A removable carbon tube, ground to 24.9 mm, joins the two outer wing panels of a drone through its pod. It needs a permanent guide across the middle that it can slide through for years.

From the aircraft's centreline, the panels' joint faces are at 245 mm to each side, and nothing of the guide may stand proud of them. Two plywood hangers at 30 mm to each side carry the pod on the guide, and the wing roots are bonded along it outside the pod. It enters through a 28 mm window in the pod's side.

At the limit load the wing bends with about 350 N m at the hangers. The carbon tube is meant to carry most of this. Dust and dew get in whenever the wing is off. We build 100 drones a year, with one guide in each.

A guide for a sliding tube wants a true, hard bore and little weight. I saw it from drawn 6061-T6 tube, ream it to 25 mm from both ends and anodise it. The joiner then has 0.1 mm of play in diameter, enough to slide with some dust about.

The outside is 27 mm, which passes the 28 mm window. The wall is only 1 mm, so this is a liner and not the beam. With a section modulus of 512 mm³ it would see 680 MPa if it took the 350 N m alone. It bends along with the joiner and takes a share by its stiffness, which the wing's proof load must confirm.

The length is 488 mm, 1 mm short of each joint face, so the panels close on the wing roots and never on the tube's end. A 0.5 mm chamfer in each mouth helps the joiner to find its way.

CAD program (build123d, mm):

```python
"""Centre sleeve. z runs along it from one end; the aircraft's centreline is at z = 244."""

from build123d import *

ROOT_AT = (245, -141, 391)
JOINER_D = 25
SOCKET_D = 27


def outline(*corners):
    """A face through corners (x, y) or (x, y, radius), listed anticlockwise."""
    with BuildSketch() as sketch:
        Polygon(*[c[:2] for c in corners], align=None)
        for x, y, radius in (c for c in corners if len(c) == 3):
            fillet(sketch.vertices().sort_by_distance((x, y, 0))[0], radius)
    return sketch.face()


def turned(*profile):
    """A piece turned about z from its profile of (radius, z)."""
    with BuildPart() as piece:
        revolve(Plane.XZ * outline(*profile), Axis.Z)
    return piece.part


SLEEVE_LONG = 2 * ROOT_AT[0] - 2
LEAD_IN = 0.5
long = SLEEVE_LONG

r, bore = SOCKET_D / 2, JOINER_D / 2

result = turned((bore + LEAD_IN, 0), (r, 0), (r, long), (bore + LEAD_IN, long), (bore, long - LEAD_IN), (bore, LEAD_IN))
```
